- Selects forward, locked or reverse on a hand-held driver. Thumb or finger pushes it through the housing from either side.
- Datum: the centre of its travel on the tool's mid-plane; x forward, y across, z up.
- The housing's outer faces lie about 20.5 mm either side of the mid-plane. Inside, stop faces stand at 14 mm either side.
- It moves the switch's lever by an upright pin, 2.4 mm in diameter, at x = 1.7. The pin's top is 0.3 mm below the datum. It swings 3.5 mm each way, and about 0.3 mm back as it does so.
- The switch's own detent holds the three positions.
- Push: up to 80 N against the stops. Gloves, dust, sweat.
- 200,000 a year, from moulds that open in a straight line.

A single bar across the tool serves both hands. It is 49 mm long, so it stands about 4 mm out of each side in the middle. Pushed in, its end still stands 0.5 mm proud, and the other end shows which way is set. The ends are rounded by 1.5 mm for the thumb.

I mould it in PC-ABS. Five pockets from below keep the walls even and come out in a straight pull. The middle one is 2.6 mm wide for the 2.4 mm pin. It runs fore and aft, so the pin can follow its arc without binding.

On either side, a 2.5 mm wall parts the two outer pockets, from 15.5 to 18 mm off the mid-plane and down to the bar's underside. Without it, a single pocket runs to 21.5 mm, past the housing's face at 20.5 mm. With the bar pushed over, at least 21.5 + 3.5 - 20.5 = 4.5 mm of that pocket lies open outside, and leads dust and sweat under the bar to the switch. The wall closes that way, as 0.5 mm of it or more stays in the housing's hole over the whole travel. Pushed in, it reaches out to 18 - 3.5 = 14.5 mm, and the hole starts at 14 mm. Pushed out, it starts at 15.5 + 3.5 = 19 mm, and under the bar the housing's face draws in to about 19.5 mm.

A tab on the back edge, 21 mm long, meets the stop faces after 14 - 10.5 = 3.5 mm. It stands out 1.7 mm, and takes 80 N at about 25 MPa. So the housing stops the push, and the switch's lever is spared.

The part in OpenSCAD (millimetres):

```openscad
// Direction slider. The origin is the datum, on the axis of the round back edge.
// The bar is drawn level; in the housing it is tipped 6 degrees about y, front up.

$fn = 96;

SLIDER_SPAN = 13.5;
SLIDER_RADII = [3.3, 2.3];
SLIDER_HALF = 24.5;
SLIDER_TRAVEL = 3.5;
SLIDER_STOP = 14;
DUST_WALL = [15.5, 18];  // off the mid-plane; part of it stays in the housing's hole over the whole travel
END_FILLET = 1.5;
POCKET_DEPTH = 4.5;
POCKET_DRAFT = 0.5;

// round bar along y, centred, with filleted ends
module round_edge(r) {
    rotate([90, 0, 0])
        rotate_extrude()
            intersection() {
                offset(r = END_FILLET) offset(delta = -END_FILLET)
                    square([2 * r, 2 * SLIDER_HALF], center = true);
                translate([0, -SLIDER_HALF])
                    square([r, 2 * SLIDER_HALF]);
            }
}

module slider_bar() {
    hull() {
        round_edge(SLIDER_RADII[0]);
        translate([SLIDER_SPAN, 0, 0])
            round_edge(SLIDER_RADII[1]);
    }
}

module pocket(y0, y1) {
    size = [SLIDER_SPAN + 1.3, y1 - y0];
    inset = POCKET_DEPTH * tan(POCKET_DRAFT);
    translate([-1.3 + size[0] / 2, (y0 + y1) / 2, -3.5])
        linear_extrude(height = POCKET_DEPTH,
                       scale = [1 - 2 * inset / size[0], 1 - 2 * inset / size[1]])
            square(size, center = true);
}

// The middle one takes the reversing lever's pin; a wall on either side keeps dust and sweat from the switch
module slider_pockets() {
    inner = DUST_WALL[0];
    outer = DUST_WALL[1];
    spans = [
        [-SLIDER_HALF + 3, -outer],
        [-inner, -2.8],
        [-1.3, 1.3],
        [2.8, inner],
        [outer, SLIDER_HALF - 3]
    ];
    for (span = spans)
        pocket(span[0], span[1]);
}

module slider() {
    difference() {
        union() {
            slider_bar();

            // stop tab
            translate([-3.5, 0, 0])
                cube([3, 2 * (SLIDER_STOP - SLIDER_TRAVEL), 2], center = true);
        }
        slider_pockets();
    }
}

slider();
```
